In a toy insect, this joint links a cross rod on a moving leg to the strut that beats a wing. Take the strut's pivot axis as datum. The strut has a split pin, 3.8 mm thick, whose barbs catch behind a 3.8 mm thick eye; a cheek lies against the eye's other face. Its stem starts 3.2 mm from the axis and grows to 3.8 mm thick at 8 mm. It leans from upright to 15 degrees toward the cross rod, and should be kept near that range. The cross rod stands square to the pivot axis, with its end face 6.1 mm away. It is 3.8 mm thick, with a 2.9 mm neck centred 1.8 mm from the end. The joint must swivel on it through 62 degrees and stay on under 10 N from the strut. The next piece on the rod starts 12 mm from the datum. Two go in each of 100,000 kits a year.

The strut pulls square to the cross rod, which would prise open a snap socket. So the rod gets a closed sleeve of 4.0 mm bore. It ends 11.6 mm from the datum, just 0.4 mm short of the next piece, so it can't grow longer.

Something must still stop it sliding off. A finger, 1 mm thick at its arm, runs beside the sleeve, and its nose clicks into the rod's neck while leaving the rod free to turn. The sleeve is flatted there to let the nose in, but its last 2 mm stay a full ring.

The strut's pin gets a closed eye too, 4.0 mm in bore and 5.7 mm outside. Two horns bound the strut's lean: one is upright, 2.1 mm from the axis, and the other slopes away at about 17 degrees.

The material is acetal, for the finger's spring and the dry bearings. The mould parts at half thickness, and a side pin forms the sleeve's bore; a flat on that pin passes the finger's nose.

CAD program (CadQuery, mm):

```python
"""Knuckle. A closed eye between two horns takes the strut's pin. The closed sleeve turns on a rod's end, and a finger clicks into that rod's neck."""

import cadquery as cq

ROD, THICK, SEAT, JAW, WALL = 3.8, 3.8, 6.1, 5.5, 0.9
PLAY, EASE = 0.2, 0.05  # running or slip fit; room on each side in a seat
HORNS = [[(-2.6, -1), (-2.1, 0), (-2.1, 11.6), (-3.1, 11.6), (-3.1, 0.5)], [(2.2, 0), (5.2, 0), (6.5, 9.6), (5.3, 10.3)]]
KNUCKLE_FLAT, KNUCKLE_RING, KNUCKLE_WEB = 1.5, 9.6, 2  # the sleeve is flatted for the finger, up to its closed ring
KNUCKLE_FINGER = [(0, 0), (0, -2.8), (2, -3.5), (8.6, -3.5), (8.6, -2.3), (7.8, -KNUCKLE_FLAT), (7.25, -KNUCKLE_FLAT), (6.25, -2.5), (2.6, -2.5), (2.6, 0)]

hub, bore, back = ROD / 2 + EASE + WALL, (ROD + PLAY) / 2, SEAT - WALL

sleeve = cq.Workplane("YZ").workplane(offset=back).circle(hub).extrude(WALL + JAW)
flat = (
    cq.Workplane("XY")
    .box(KNUCKLE_RING, hub, 2 * hub, centered=(False, False, True))
    .translate((0, -KNUCKLE_FLAT - hub, 0))
)
socket = cq.Workplane("YZ").workplane(offset=SEAT - EASE).circle(bore).extrude(SEAT)
part = sleeve.cut(flat).cut(socket)

eye = cq.Workplane("XY").circle(hub).extrude(THICK / 2, both=True)
for horn in HORNS:
    eye = eye.union(cq.Workplane("XY").polyline(horn).close().extrude(THICK / 2, both=True))

finger = cq.Workplane("XY").polyline(KNUCKLE_FINGER).close().extrude(KNUCKLE_WEB / 2, both=True)
web = cq.Workplane("XY").box(back, 2 * KNUCKLE_FLAT, KNUCKLE_WEB, centered=(False, True, True))
pin = cq.Workplane("XY").circle(bore).extrude(2 * hub, both=True)

result = part.union(eye).union(finger.union(web)).cut(pin)
```
